This housing carries the 12 V and earth contacts of a hot-plug module. Each module has two, 7.1 mm apart, so plan for 4,000 a year. The two share 6.7 A.

Work from the board's top face, its rear edge and the block's centreline. The board is 2.4 mm thick and has a 1.5 mm locating hole 17 mm ahead of the edge. Eight sprung contact strips, each 1.8 mm high, leave the body 2.5 mm behind the edge; the longest end 9.5 mm behind it. They run in pairs, one on each side, 1.2 mm from the centreline, at heights of 1.15, 5.85, 10.55 and 15.25 mm. Rows of different polarity must not touch if a strip is bent.

A hood wall stands 3.9 mm from the centreline, and its roof 22 mm above the board. The strips' press-fit tails, designed separately, fasten the block and take the plugging force.

The strips need a spine to lie against and barriers between rows. A 2.4 mm thick tongue runs back between the two sides and ends level with the longest strips' tips. Four ribs, 4 mm wide and 2.4 mm high, cross it at 4.7 mm pitch. They stand 0.8 mm out on each side and leave 2.3 mm between them, so a 1.8 mm strip has 0.25 mm above and below.

The tongue ends 15.2 mm above the board, so the top pair is backed only over its lower half. That pair depends more on its own stiffness.

The body is 7 mm wide, which leaves 0.1 mm to the next block, and 18.3 mm high above the board. A 1.59 mm peg presses into the locating hole. The tongue's tip has small pockets at each rib.

A solid body could not take the strips. Eight passages therefore run straight through it, from the rear face to the front, at the strips' heights and 1.2 mm from the centreline. Each is 1.9 mm high and 0.6 mm wide, which gives a strip 1.8 mm high and 0.5 mm thick 0.1 mm of play each way. Under the lowest pair, 0.2 mm of plastic keeps the strips off the board.

The strips go in from the rear, so that their sprung ends stay outside. The tails' designer is asked to keep each tail straight and within the strip's 1.8 by 0.5 mm section until it is through, and then to turn it down into the board ahead of the front face, which stands 18.5 mm ahead of the board's edge.

It is a bought part, moulded in liquid crystal polymer, which insulates and suits thin ribs.

CAD program (CadQuery, mm):

```python
"""Power block. Y runs rearward and Z up; the board's rear edge is at Y = 278.5, its top face at Z = 7.4."""

import cadquery as cq

DEPTH = 280
BOARD_Z = 5
BOARD_T = 2.4
BOARD_END = 278.5
DECK = BOARD_Z + BOARD_T
BLOCK_Y = 260
BLOCK_TOP = 25.7
BLOCK_LOW = 4.2
MODULE_W = 7
PEG_D = 1.5
PEG_Y = 261.5


def rear_body(width, end):
    """A press-fit housing that stands on the board and hangs over its edge, with its locating peg."""
    body = (
        cq.Workplane("YZ")
        .polyline(
            [
                (BLOCK_Y, DECK),
                (BOARD_END + 0.5, DECK),
                (BOARD_END + 0.5, BLOCK_LOW),
                (end, BLOCK_LOW),
                (end, BLOCK_TOP),
                (BLOCK_Y, BLOCK_TOP),
            ]
        )
        .close()
        .extrude(width / 2, both=True)
    )
    # the strips' press-fit tails, which enter the board ahead of the front face, are left out
    peg = (
        cq.Workplane("XY", origin=(0, PEG_Y, BOARD_Z + 0.2))
        .circle(PEG_D / 2 + 0.045)
        .extrude(BOARD_T)
    )
    return body.union(peg)


POWER_Z = [6.2 + 4.7 * k for k in range(4)]

housing = (
    rear_body(MODULE_W, DEPTH + 1)
    .copyWorkplane(cq.Workplane("XZ", origin=(0, 288, 0)))
    .moveTo(0, (BLOCK_LOW + 22.6) / 2)
    .rect(2.4, 22.6 - BLOCK_LOW)
    .extrude(288 - DEPTH)
    .pushPoints([(0, z) for z in POWER_Z])
    .rect(4, 2.4)
    .extrude(288 - DEPTH)
)

sockets = (
    cq.Workplane("XZ", origin=(0, 288, 0))
    .pushPoints([(x, z) for z in POWER_Z for x in (-1, 1)])
    .rect(1, 1.2)
    .extrude(2)
)

# passages for strips 1.8 high and 0.5 thick, flush with the tongue's sides and open at the front for the tails
passages = (
    cq.Workplane("XZ", origin=(0, DEPTH + 1, 0))
    .pushPoints([(x, z + 2.35) for z in POWER_Z for x in (-1.5, 1.5)])
    .rect(0.6, 1.9)
    .extrude(DEPTH + 1 - BLOCK_Y)
)

result = housing.cut(sockets).cut(passages)
```
